Where a chain-driven outfeed meets a belt conveyor, the chain turns round a sprocket on the belt's drum. A tray lies under the sprocket, but the space between tray and conveyor is open on the outside and behind. This part keeps fingers out of it.

Inward is from the outfeed's outer face, y from the outfeed's end toward the conveyor, heights from the floor.

- Tray: top at 420, outer edge 4 inward, from y 0 to 96. Its inner wall is 32.5 inward.
- Sprocket axis: y 44.3, 509.9 high. The chain sweeps a radius of 49.6, from 13 to 29 inward.
- The conveyor's underside is at 471.8, and the part must not touch it.
- The tray comes off downward for service, and this part goes with it.
- Knocks and wiping only. 40 a year.

Two open sides that meet at a corner call for one strip with one bend. I cut it from 1.52 mm stainless 304, which needs no paint and welds to the tray, so both come off together.

The long leg follows the tray's outer edge from y 1 to 96. Its inner face is 7.5 from the chain. The short leg turns inward 25.5 across the back and stops 3 before the tray's inner wall.

The strip is 48.8 high and ends at 468.8, which leaves 3 under the conveyor. It therefore doesn't rub, and the tray can drop straight down. At that height the chain has already curved away, and about 22 remain to the back leg.

The outer corner is bent round an inside radius of 2.5, and the part is tumbled to take off the cut edges.

The part in OpenSCAD (millimetres):

```openscad
// Sprocket skirt. Stands on the tray, and closes it outside and behind, up to 3 under the conveyor.
//
// x points outward from the outfeed's outer face, so inward is negative; y runs from the outfeed's middle, so its end, the brief's y 0, is at 641.5; z is the height from the floor.

$fn = 96;

SKIN_T = 1.52;
DRUM_D = 76.2;
BELT_T = 2;
CARTON_TOP = 550;
LANE_Z = CARTON_TOP - BELT_T - DRUM_D / 2;
ROLLER_PITCH = 114.3;
ROLLER_COUNT = 11;
CHANNEL_Z = 420;
CHANNEL_LENGTH = ROLLER_PITCH * (ROLLER_COUNT - 1) + 140;
CASE_Y = CHANNEL_LENGTH / 2;
CHAIN_GUARD_X = -34;
CHAIN_GUARD_EDGE = -4;
CHAIN_GUARD_TAIL = 96;
CASE_GAP = 3;
BEND_R = 2.5;  // inside the bend

GUARD_END = CASE_Y + CHAIN_GUARD_TAIL;

// Quarter circle about c, from +x to +y.
function quarter(c, r) =
    let (n = $fn / 4)
    [for (i = [0 : n]) c + r * [cos(90 * i / n), sin(90 * i / n)]];

function reversed(points) = [for (i = [len(points) - 1 : -1 : 0]) points[i]];

// The section of bent sheet: start and end lie on the outer face, on either side of a square corner.
module bent_section(start, end, t, r) {
    centre = [start.x - r - t, end.y - r - t];
    polygon(concat(
        [start],
        quarter(centre, r + t),
        [end, end - [0, t]],
        reversed(quarter(centre, r)),
        [start - [t, 0]]
    ));
}

translate([0, 0, CHANNEL_Z])
    linear_extrude(LANE_Z - DRUM_D / 2 - CASE_GAP - CHANNEL_Z)
        bent_section(
            [CHAIN_GUARD_EDGE, CASE_Y + 1],
            [CHAIN_GUARD_X + 4.5, GUARD_END],
            SKIN_T, BEND_R
        );
```
